A locket hangs from its back half, so that the lid stays free. Needed: the fixed loop on the edge of that half, in which a loose hanger swings. 20,000 a year.

From the body centre, heights from the seam:
- The edge to mount on is round, 9 mm in radius, and upright from the seam to 0.4 mm below it. There the dome starts and slopes inward at 60 degrees to the seam plane. Both are 0.4 mm sheet.
- The lid has the same radius and lies directly above the seam. It must open past this part.
- The hanger's neck is 1.4 mm wide and 0.8 mm thick. It passes from front to back and must swing every way.
- Pull: 20 N, mostly outward along the chain, but at times across the face.
- Reach: at most 15 mm from the body centre.
- Torch soldered, then polished and silver plated. Worn on the skin, no nickel.

Wire wound to a ring is smooth all round, which suits a hanger that rubs in it all day. The wire is 1.3 mm brass C260 on a mean radius of 1.7 mm, so the hole is 2.1 mm. The neck measures 1.6 mm across its corners and turns freely.

A ring touching a round edge would hang on a point of solder. So a notch is ground into it, with one upright face for the plate and one at 60 degrees for the dome. It bears on both over about 1.8 mm²: 20/1.8 = 11 MPa along the chain. The ring's own seam falls inside this joint, where solder closes it.

The ring's centre lies 11 mm out and 0.6 mm below the seam, which puts the joint on the back half and clear of the lid's edge.

In the wire opposite the joint, bending is about 20 × 1.7/π = 10.8 N·mm, or 50 MPa, against some 110 for annealed brass. Across the face the joint is weaker: an estimated 16 N before the fillet is counted. That is 4 N short of the 20 N asked, so the bare joint will not do. The solder therefore forms a fillet along both sides and the underside of the joint, kept below the seam and at least 0.3 mm wide after polishing. The joint then grows from 2.4 to 3.0 mm in width and from 0.9 to about 1.2 mm in height. Its strength in bending goes with the square of these, so it holds at least 16 × (3.0/2.4)² = 25 N. The fillet is laid when the ring is soldered to the body, so the model below shows only the bare ring with its notch.

The part in CadQuery (millimetres):

```python
"""Eye. The origin is the ring's centre, 11 mm from the body centre and 0.6 mm below the seam; +X points to the body, +Z to the lid's side."""

from math import radians, tan
import cadquery as cq

SHEET = 0.4
GAP = 0.05  # room for solder; half of it is left at the upright face
BODY_R = 9
EDGE_SLOPE = 60
EYE_WIRE = 1.3
EYE_R = 1.7
EYE_X = -11
EYE_DROP = 0.6
EYE_SEAM = 1  # degrees between the ends of the wire, inside the solder joint


def eye_notch():
    # The corner of the notch by which the eye sits on the edge between the back's rim and shell
    return (-EYE_X - BODY_R - GAP / 2, 0, EYE_DROP - SHEET)


eye = (
    cq.Workplane("XZ")
    .moveTo(EYE_R, 0)
    .circle(EYE_WIRE / 2)
    .revolve(360 - EYE_SEAM, (0, 0, 0), (0, 1, 0))
    .rotate((0, 0, 0), (0, 0, 1), EYE_SEAM / 2)
)

notch = (
    cq.Workplane("XZ", origin=eye_notch())
    .polyline([(0, 0), (EYE_WIRE / tan(radians(EDGE_SLOPE)), -EYE_WIRE), (EYE_WIRE, EYE_WIRE), (0, EYE_WIRE)])
    .close()
    .extrude(2 * EYE_R, both=True)
)

# Drawn before soldering: the joint's fillet, at least 0.3 wide along both sides and the underside, is solder
result = eye.cut(notch)
```
